The electrics of a mobile machine sit in a bay beside its mast. Design the shell that forms the bay's front, roof and back; a door closes the outer side.

Dimensions are from the bay's front face, the machine's centre line and the floor. The deck is at 275 mm. The back is at 462 mm, and the roof must carry on the line of a hood that meets it at 646 mm high and rises to the rear at 6 degrees. The inner wall stands at 130 mm from the centre line, and the back of the door's sheet at 348.5 mm. The inner wall's end flanges have M5 threads at 164 mm from the centre line, 330 and 580 mm up.

A main switch sits in the roof, 134 mm back and 233 mm out. Its body is 50 mm square, with M3 screws 30 mm either side of centre both ways. 300 a year.

Front, roof and back can be one strip of sheet, bent three times, with no welded corners to let water or dust in. I use 1.5 mm DC01, which bends cleanly to a tight radius and takes paint well. The bends are only 218 mm long.

The roof carries on the hood's 6 degree slope to 690 mm high at 420 mm back. There it folds down to 660 mm at the rear face, which takes off the high corner. Front and back lap the inner wall's flanges, with four 5.5 mm holes for the M5 screws, so the shell lifts off.

The switch gets a 52 mm square hole, 1 mm clear all round. The sheet is too thin for threads, so four 4.2 mm holes take pressed-in M3 nuts.

CAD program (CadQuery, mm):

```python
"""Left box."""

import math
import cadquery as cq

T1 = 1.52
SIDES = (-1, 1)
CLEAR = {3: 3.4, 4: 4.5, 5: 5.5, 6: 6.6, 8: 9, 10: 11}
CLINCH = {3: 4.2, 4: 5.4, 6: 8.7}  # holes for self-clinching nuts


def tan(degrees):
    return math.tan(math.radians(degrees))


HALF = 350
TAIL_X = 462
DECK_Z = 275
ROOF_Z, ROOF_SLOPE = 646, 6
ROOF_END_X, ROOF_TAIL_Z = 420, 660
BAY = 130.1  # from the centre line to the inner wall
BOX_SCREW_Y, BOX_SCREW_Z = 164, (330, 580)
ISOLATOR, ISOLATOR_HOLE, ISOLATOR_SCREW = (134, -233), 52, 30


def roof(x):
    """The height of the sloping top of hood and side boxes."""
    return ROOF_Z + x * tan(ROOF_SLOPE)


BOX_PROFILE = [(TAIL_X, DECK_Z), (TAIL_X, ROOF_TAIL_Z), (ROOF_END_X, roof(ROOF_END_X)), (0, ROOF_Z), (0, DECK_Z)]
ISOLATOR_SEAT = cq.Plane(cq.Location((*ISOLATOR, roof(ISOLATOR[0])), (0, -ROOF_SLOPE, 0)))
ISOLATOR_SCREWS = [(sx * ISOLATOR_SCREW, sy * ISOLATOR_SCREW) for sx in SIDES for sy in SIDES]


def box_blank():
    """Front, top and back of the left side box."""
    blank = (
        cq.Workplane("XZ")
        .workplane(offset=BAY)
        .polyline(BOX_PROFILE)
        .close()
        .extrude(HALF - T1 - BAY)
        .edges("|Y and (not <Z)")
        .fillet(2 * T1)
        .faces("<Z or |Y")
        .shell(-T1)
    )
    screws = (
        cq.Workplane("YZ")
        .pushPoints([(-BOX_SCREW_Y, z) for z in BOX_SCREW_Z])
        .circle(CLEAR[5] / 2)
        .extrude(TAIL_X)
    )
    return blank.cut(screws)


isolator_hole = (
    cq.Workplane(ISOLATOR_SEAT)
    .placeSketch(cq.Sketch().rect(ISOLATOR_HOLE, ISOLATOR_HOLE).vertices().fillet(5))
    .extrude(-2 * T1)
)
isolator_screws = (
    cq.Workplane(ISOLATOR_SEAT)
    .pushPoints(ISOLATOR_SCREWS)
    .circle(CLINCH[3] / 2)
    .extrude(-2 * T1)
)

result = box_blank().cut(isolator_hole).cut(isolator_screws)
```
